- Four of these guide a truck's sprung drive unit up and down; 800 a year.
- Datum: the flat top of the post on which the sleeve stands, z = 0. An M16 screw from above clamps it to the post, under a spring cap.
- The drive unit slides on it with a tube 125.05 mm long that holds two PTFE-lined bushes, bore 35, each 20 long. The tube's lower end must travel from z = 0, where it lands on the post, to z = 25, where its top meets the cap.
- Post thread and bushes can stand up to 1.5 mm out of line. The sleeve must not force them.
- The wheel's grip puts 245 N m of bending on the sleeve's foot.
- Floor dust; no relubrication.

The sleeve is both slide and spacer, so its length sets the travel: 125.05 + 25 = 150.05 mm.

The outside is 34.8 mm, 0.2 under the bushes. The bore is 20 mm round an M16 screw, so before tightening the sleeve can shift 2 mm any way and find its place in the bushes.

At the foot, 245 N m over 3,690 mm³ is 66 MPa, easy for C45. The joint must not gape, though: over the 583 mm² left of the end face inside its chamfer, that takes 43 kN of clamping, which an M16 screw of class 8.8 gives.

PTFE linings wear fast on a soft or rough shaft. So the sleeve is turned with grinding stock, induction hardened and ground. Half-millimetre chamfers at both ends let it enter the bushes without cutting the lining. It is only oiled.

CAD program (CadQuery, mm):

```python
"""Guide sleeve."""

import cadquery as cq

T19 = 19.05
SLEEVE_D = 35
DROOP = 15
SLEEVE_BORE, SLEEVE_PLAY = 20, 0.2  # the sleeves find their places in the bushes before their screws are tightened
SPRING_L = 110
SPRING_SEAT = 6
SLEEVE_L = DROOP + T19 + SPRING_SEAT + SPRING_L

result = (
    cq.Workplane("XY")
    .circle((SLEEVE_D - SLEEVE_PLAY) / 2)
    .extrude(SLEEVE_L)
    .edges("%CIRCLE")
    .chamfer(0.5)
    .faces("<Z")
    .workplane(origin=(0, 0, 0))
    .hole(SLEEVE_BORE)
)
```
